A zoom camera of 300 g has to hang behind the front plate of its round housing, so that plate and camera slide out together.

Datum: the plate's back face and the housing's axis; x to the side, y up, depth rearward.

- Plate: M3 threads at (-10, 28) and (2, 28)
- Camera: top face at y = 19, body from 16 to 100 mm deep, 46 mm wide; M3 threads in its top at x = -4, 41 and 91 mm deep
- A wiper motor, 12 mm across, stands at (14, 27) and reaches 26 mm deep
- Near the plate, everything stays within a 37 mm radius; further back, within 40 mm
- Jolts of 5 g at any tilt
- Dry, sealed housing
- Yearly: 100

Two faces at right angles have to be joined, so an angle folded from one strip of 2 mm stainless 304 is the simplest bracket. It needs no finish.

The long leg lies on the camera's top and reaches past the rear screw, 99 mm from the plate. The short leg stands up 13.5 mm against the plate. The strip is 22 mm wide and sits off centre, from x = -15 to 7, because the wiper motor begins at x = 8. Its upper corner lies 35.8 mm from the axis, inside the 37 allowed.

The camera's centre is 58 mm behind the plate and 34 mm below the short leg's holes, so 67.2 mm from them. At some tilt a jolt of 5 g comes square to that line, and bends the strip with 14.7 x 67.2 = 988 N mm. The weakest section runs through the short leg's two holes, 15.2 x 2² / 6 = 10.1 mm³, so the stress is 98 MPa, under half of the 210 MPa or so at which 304 yields.

All four holes are 3.4 mm, which gives a little play to centre the lens. The two in the short leg lie close to the bend and are drilled after folding, or they would stretch.

CAD program (build123d, mm):

```python
"""Camera sled. z points forward along the housing's axis, and the plate's back face lies at z = 61: depth is 61 - z."""

from math import acos, atan2, degrees, tan
from build123d import *

CLEAR = {3: 3.4, 4: 4.5, 5: 5.5, 6: 6.6, 8: 9, 10: 11}  # ISO 273 clearance holes
SKIN, SKIN_R = 1.5, 2  # sheet thickness where none is given; inside bend radius, also of this strip
SEAM, RELIEF = 0.2, 1.5  # root gap of a weld; bend relief
POD_FRONT = 71
CAMERA_DROP = -6
SLED_X, SLED_T, SLED_SCREWS, CAMERA_SCREWS, CAMERA_BODY = (-15, 7), 2, [(-10, 28), (2, 28)], (-30, 20), (46, 50, 84)


def V(*xyz):
    return Vector(*xyz)


def facing(point, way, x_dir=None):
    """A place whose z axis points that way."""
    return Plane(origin=tuple(point), z_dir=tuple(way), x_dir=x_dir).location


def sides_of(facet):
    return list(zip(facet, facet[1:] + facet[:1]))


def normal_of(facet):
    return sum((p.cross(q) for p, q in sides_of(facet)), V(0, 0, 0)).normalized()


def has_side(facet, p, q):
    return any((a - p).length + (b - q).length < 1e-3 for a, b in sides_of(facet))


def sheet(outward, facets):
    """The outer facets of a folded or welded sheet body, each turned to face outward like the first."""
    (name, first), *rest = facets.items()
    done = {name: first if normal_of(first).dot(V(*outward)) > 0 else first[::-1]}
    for name, facet in rest:
        against = any(has_side(other, q, p) for other in done.values() for p, q in sides_of(facet))
        done[name] = facet if against else facet[::-1]
    return done


def folded(body, names=None, t=SKIN, r=SKIN_R):
    """One piece of a sheet body. Each facet named is bent up from the first earlier one that it meets; its other shared edges stand back for a corner weld."""
    names = names or list(body)
    neighbour = lambda name, p, q: next((n for n in body if n != name and has_side(body[n], q, p)), None)
    parent = {name: next(n for n in names[:k] if any(has_side(body[n], q, p) for p, q in sides_of(body[name]))) for k, name in enumerate(names) if k}
    solids, runs = [], {}
    for name in names:
        up, lines = normal_of(body[name]), []
        for p, q in sides_of(body[name]):
            along, other, back = (q - p).normalized(), neighbour(name, p, q), 0
            if other:
                turn = up.cross(normal_of(body[other])).dot(along)
                half = tan(atan2(abs(turn), up.dot(normal_of(body[other]))) / 2)
                bent = other == parent.get(name) or name == parent.get(other)
                back = (r + t * (turn > 0)) * half if bent else t * half * (turn > 0) + SEAM / 2
            lines.append((p + up.cross(along) * back, q + up.cross(along) * back, along, other))
        meets = []
        for (_, end, a, _), (start, _, b, _) in zip(lines[-1:] + lines, lines):
            sine = a.cross(b).dot(up)
            meets.append([end, start] if abs(sine) < 1e-3 else [end + a * ((start - end).cross(b).dot(up) / sine)] * 2)
        for k, line in enumerate(lines):
            runs[name, line[3]] = meets[k][1], meets[(k + 1) % len(lines)][0]
        outline = [p for end, start in meets for p in ([end] if (end - start).length < 1e-6 else [end, start])]
        solids.append(Solid.extrude(Face(Wire.make_polygon(outline)), up * -t))
    for child, name in parent.items():
        (p, q), (c, d), up, next_up = runs[name, child], runs[child, name], normal_of(body[name]), normal_of(body[child])
        along, ends = (q - p).normalized(), next(s for s in sides_of(body[name]) if has_side(body[child], *s[::-1]))
        crowded = [RELIEF * (sum(any((v - end).length < 1e-3 for v in body[n]) for n in names) > 2) for end in ends]
        p, q = p + along * (max(0, (d - p).dot(along)) + crowded[0]), q + along * (min(0, (c - q).dot(along)) - crowded[1])
        convex = up.cross(next_up).dot(along) > 0
        hinge = Axis(p + up * (-r - t if convex else r), along if convex else -along)
        solids.append(Solid.revolve(Face(Wire.make_polygon([p, q, q - up * t, p - up * t])), degrees(acos(up.dot(next_up))), hinge))
    return solids[0].fuse(*solids[1:]).clean() if parent else solids[0]


def pierce(places, d, depth=SKIN, proud=0.5):
    """Holes that go in from each place along its -z."""
    with Locations(*[place * Pos(0, 0, (proud - depth) / 2) for place in places]):
        Cylinder(d / 2, depth + proud, mode=Mode.SUBTRACT)


on_top = lambda z, spots: [Pos(x, y, z) for x, y in spots]
BEZEL_FLOOR = 10
CAMERA_TOP, SLED_SEAT = CAMERA_DROP + CAMERA_BODY[1] / 2, POD_FRONT - BEZEL_FLOOR
SLED_BEND, SLED_MID = [V(x, CAMERA_TOP, SLED_SEAT) for x in SLED_X], sum(SLED_X) / 2
SLED = sheet((0, -1, 0), {"bed": [*SLED_BEND, *(V(x, CAMERA_TOP, CAMERA_SCREWS[0] - 8) for x in SLED_X[::-1])], "flange": [*SLED_BEND, *(V(x, SLED_SCREWS[0][1] + 4.5, SLED_SEAT) for x in SLED_X[::-1])]})
CAMERA_BOLTS = [facing((SLED_MID, CAMERA_TOP + SLED_T, z), (0, 1, 0)) for z in CAMERA_SCREWS]

with BuildPart() as sled:
    add(folded(SLED, t=SLED_T))
    pierce(on_top(SLED_SEAT, SLED_SCREWS) + CAMERA_BOLTS, CLEAR[3], SLED_T)

result = sled.part
```
